Background: a gantry's bridge rests on two carriages, but its feet stand inward of them. One plate on each carriage makes the link. Datum: the middle of the carriage's top; x runs along the travel, y inward.

- Carriage top: 260 × 78 mm, 3.5 mm lower over the last 12 mm at each end, with an open channel 50 mm wide along the middle. M6 threads at x ±100, y ±32. Two 5 mm dowels stand 8 mm proud at (−70, −32) and (70, 32).
- Bridge foot: its underside is 15 mm above the carriage. It covers x −82 to 72 from y 30 inward on one carriage, and x −72 to 82 from y −10 inward on the other. Four M6 screws come down at x ±62, y 50 and 130, and need about 11 mm of thread.
- The plate's own screws must stay reachable with the foot in place.
- Load: 700 N down through the foot; 11 kN along x in a crash.
- Moving mass counts.
- Room: 280 mm along x, y −45 to 150.
- 800 a year.

The height between carriage and foot gives the 15 mm thickness, which is also enough thread for the foot's screws. The plate is a T: 260 × 80 mm over the carriage, with a tongue 164 mm wide reaching to y = 140.

If all 700 N hang on the outer screws, the section at the inner ones sees 700 × 80 mm over two legs, each 31 mm wide net and 15 mm thick: 24 MPa. Even if only the far row of carriage screws held, the 5 mm left over the pocket would see about 45 MPa. So there is metal to spare. A 90 × 75 mm window in the tongue and a 10 mm deep pocket underneath take out almost 0.6 kg.

The carriage screws at x ±100 lie clear of the foot, with their heads sunk. In a crash their friction holds about 5 kN of the 11. The force also comes in at the foot, 90 mm inward of the carriage's middle, and so twists the plate with 990 N m. Without friction one dowel would see 10 kN, more than a soft 5 mm pin stands, so I don't count on the dowels. The four screws hold even alone: the worst sees 4.1 kN, and an M6 of class 8.8 shears at over 9 kN. But the plate can then shift by 0.3 mm, the play round its screws. The foot, which has no dowels, can do the same on the plate. So after a crash the dowels must be checked and the bridge squared again.

A laser-cut sheet could not have the pocket, counterbores and fitted dowel holes, so I mill it from 6061-T6 plate and anodise it.

The model, in OpenSCAD:

```openscad
// Adapter plate.

$fn = 96;

LEAD_IN = 0.5;  // chamfer on seats, spigots and shaft ends
DOWEL = 5;
CLEAR = 6.6;  // M6
COUNTERBORE = 11;  // M6
X_SIZE = 80;
X_HALF = X_SIZE / 2;

carriage_long = 260;
carriage_bolts = [100, 32];
carriage_dowel = [70, 32];

thick = 15;
tongue = 164;
reach = 140;
bolt_x = 62;
bolt_y = [50, 130];
grip = 7;

corner = 9;
BOTH = [-1, 1];
eps = 0.01;

module patch(u0, u1, v0, v1, radius) {
    translate([u0 + radius, v0 + radius])
        offset(r = radius)
            square([u1 - u0 - 2 * radius, v1 - v0 - 2 * radius]);
}

module outline() {
    // round the inner corners where the tongue meets the plate
    offset(r = -corner) offset(delta = corner) {
        square([carriage_long, X_SIZE], center = true);
        patch(-tongue / 2, tongue / 2, 0, reach, corner);
    }
}

module drilled(d, depth) {
    translate([0, 0, -depth - eps])
        cylinder(d = d, h = depth + 2 * eps);
}

module counterbored(through, grip) {
    drilled(CLEAR, through);
    translate([0, 0, grip - through])
        cylinder(d = COUNTERBORE, h = through - grip + eps);
}

// A fitted bore with a lead-in, up from the underside.
module seat(d, depth) {
    translate([0, 0, -eps]) {
        cylinder(d = d, h = depth + 2 * eps);
        cylinder(d1 = d + 2 * (LEAD_IN + eps), d2 = d, h = LEAD_IN + eps);
    }
}

difference() {
    linear_extrude(thick)
        difference() {
            outline();
            patch(-45, 45, X_HALF + 5, reach - 20, corner);
        }

    // pocket in the underside
    translate([0, 0, -eps])
        linear_extrude(thick - 5 + eps)
            patch(-carriage_long / 2 + 3, carriage_long / 2 - 3, -22, 22, corner);

    for (a = BOTH, b = BOTH)
        translate([a * carriage_bolts[0], b * carriage_bolts[1], thick])
            counterbored(thick, grip);

    for (side = BOTH, y = bolt_y)
        translate([side * bolt_x, y, thick])
            drilled(6, thick);

    // 0.02 over the dowels lets the plate slip on
    for (side = BOTH)
        translate([side * carriage_dowel[0], side * carriage_dowel[1], 0])
            seat(DOWEL + 0.02, thick);
}
```
